Each servo that passes its final test gets a mark on the base, so that packers and the returns desk can see it was checked.

The base is plastic, about 22.7 x 8.7 mm, with rounded edges. From its centre, screw heads 1.9 mm across stand 0.23 mm proud at (10.5, 3.5) and (-10.5, -3.5) mm, and a 1.7 mm dimple lies at x = 9.6 mm. The mark must not cover the screws or add to the height over their heads. It is applied by hand, 100,000 times a year, and should survive handling.

Self-adhesive PET film, die cut, is quick to apply and tougher in handling than paper. At 0.1 mm thick it stays below the screw heads, which stand 0.23 mm proud.

The shape is an ellipse of 10 x 7 mm. It has no corners to catch and peel. Centred on the base, it leaves about 0.85 mm to each long edge, so it stays off the rounding when placed slightly askew. Its ends stop 5 mm from the centre, well clear of both screws and the dimple.

The model, in build123d:

```python
"""Inspection sticker."""

from build123d import *

LABEL_T = 0.1
STICKER_L, STICKER_W = 10, 7

with BuildPart() as sticker:
    with BuildSketch():
        Ellipse(STICKER_L / 2, STICKER_W / 2)
    extrude(amount=LABEL_T)

result = sticker.part
```
